A quarter-turn lock stud has to stay in its sheet panel without rattling, and click at both ends of its 90-degree turn; this piece does both from behind. Taking the panel's back as datum, the stud's crossbar, 7 x 4 mm, begins 1.55 mm away and carries a rib 0.9 wide, 6.8 long and 0.45 high that points to the panel. A hook of the same 7 x 4 outline, but set 1.5 mm off the stud's axis along its length, must pass through first at assembly. The panel has a cut-out reaching 5.3 mm from the axis and four 1.8 mm holes at 7.3 mm radius, 90 degrees apart. A fixed tab stands 3 mm behind the panel. Paint takes up to 0.16 mm of the height. It works indoors, and 8,000 are used a year.

The space is 1.55 mm high, too little for a coil spring, so the piece is itself the spring: a dished disc 0.8 mm thick with 0.9 mm of dish. Free, it is 1.7 high, so the crossbar presses it 0.15 mm, and about twice that once the panel is painted. Acetal suits it, being springy and sliding well on paint.

The 7.4 x 4.4 slot lets hook and crossbar through, the disc being shifted 1.5 mm sideways between the two. Pressed flat and given a quarter turn, the disc is trapped under the bar. Two crossed slits, 12 x 1 mm, let the middle flex, and the stud's rib drops into one of them, so disc and stud turn together.

At 17 mm diameter, the flat rim lands between 6.5 and 8.5 mm radius, outside the panel's cut-out. Two tapered pips, 0.35 high, stand on that rim and click into the holes every 90 degrees. A plain two-plate mould makes it, gated at the rim.

The model, in OpenSCAD:

```openscad
// Retainer. A dished spring. Its slot passes the stud's hook and crossbar freely;
// pressed flat and given a quarter turn, it stays under the crossbar.

$fn = 96;
eps = 0.01;

RETAINER_D = 17;
RETAINER_T = 0.8;
RETAINER_SLIT = [12, 1];
RETAINER_SLOT = [7.4, 4.4];
RETAINER_DISH = 0.9;
RETAINER_LAND = 2;
PIP_R = 7.3;
PIP_D = [1.6, 0.6];
PIP_H = 0.35;

underside = [
    [RETAINER_SLOT[1] / 2, RETAINER_DISH],
    [RETAINER_D / 2 - RETAINER_LAND, 0],
    [RETAINER_D / 2, 0]
];

// size = [overall length, width]
module slot(size) {
    hull()
        for (side = [-1, 1])
            translate([side * (size[0] - size[1]) / 2, 0])
                circle(d = size[1]);
}

module opening() {
    translate([0, 0, -eps])
        linear_extrude(RETAINER_DISH + RETAINER_T + 2 * eps)
            union() {
                slot(RETAINER_SLOT);
                for (angle = [0, 90])
                    rotate(angle) slot(RETAINER_SLIT);
            }
}

module pip() {
    rotate_extrude()
        polygon([
            [0, -PIP_H],
            [PIP_D[1] / 2, -PIP_H],
            [PIP_D[0] / 2, 0],
            [PIP_D[0] / 2 - eps, eps],
            [0, eps]
        ]);
}

module retainer() {
    difference() {
        rotate_extrude()
            polygon(concat(
                underside,
                [for (i = [len(underside) - 1 : -1 : 0]) underside[i] + [0, RETAINER_T]]
            ));
        opening();
    }
}

union() {
    retainer();
    for (angle = [45, 225])
        rotate(angle) translate([PIP_R, 0, 0]) pip();
}
```
